- **Product:** a walking frame for users up to 100 kg; this is the foot under each of its four legs.
- **Leg:** aluminium tube, 28.6 mm outside with a 1.3 mm wall, leaning 5.5° from upright. A steel washer, 28 mm across and 2.5 mm thick, lies under its cut end.
- **Datum:** the floor face. The tube's end stands 13.5 mm above it. The tube is clear up to 86 mm, where a button comes out.
- **Load:** 375 N in the proof test, and 750 N if the frame stands on two feet.
- **Grip:** wet tiles and pavements, with at least 35 mm of flat tread wanted.
- **Fitting:** pushed on by hand, replaced when worn, and not to come off when the frame is lifted.
- **Quantity:** 400,000 a year, plus spares.

Wet grip and a push-on fit both call for rubber, here natural rubber, compression moulded. The socket is 27.1 mm, so the 28.6 mm tube stretches it by 1.5 mm and is held over 28.5 mm of length.

Under the washer is 11 mm of solid rubber, which gives wear depth and lets the sole settle to the leg's 5.5° lean. The washer spreads the load of the tube's thin edge.

The outside widens from 33.5 mm at the top to about 40.5 mm near the floor. A 2.5 mm edge radius helps the foot over door sills and carpet edges, and leaves 35.5 mm of flat tread. A 5 mm radius would ride over them more easily, but would leave only 30 mm, which misses the 35 mm asked for by 5 mm.

Two shallow ring grooves in the tread give water somewhere to go. They are round-bottomed, so the foot pulls cleanly from its mould, which parts where the foot is widest.

CAD program (FreeCAD, mm):

```python
"""Tip."""

import FreeCAD as App
import Part
from FreeCAD import Vector

RUBBER_STRETCH = 1.5
EXTENSION_D = 28.6
TIP_D, TIP_TOP_D, TIP_H, TIP_EDGE = 41, 33.5, 42, 2.5  # the edge leaves 35.5 of flat tread
TIP_FLOOR = 11
TREAD_RINGS = (5, 11)

socket = (EXTENSION_D - RUBBER_STRETCH) / 2
tip = Part.makeCone(TIP_D / 2, TIP_TOP_D / 2, TIP_H)
bottom_edge = min(tip.Edges, key=lambda e: e.CenterOfMass.z)
tip = tip.makeFillet(TIP_EDGE, [bottom_edge])
top_edge = max(tip.Edges, key=lambda e: e.CenterOfMass.z)
tip = tip.makeFillet(1.5, [top_edge])
tip = tip.cut(Part.makeCylinder(socket, TIP_H - TIP_FLOOR, Vector(0, 0, TIP_FLOOR)))

treads = [Part.makeTorus(r, 1.5) for r in TREAD_RINGS]

result = tip.cut(treads)
Part.show(result)
```
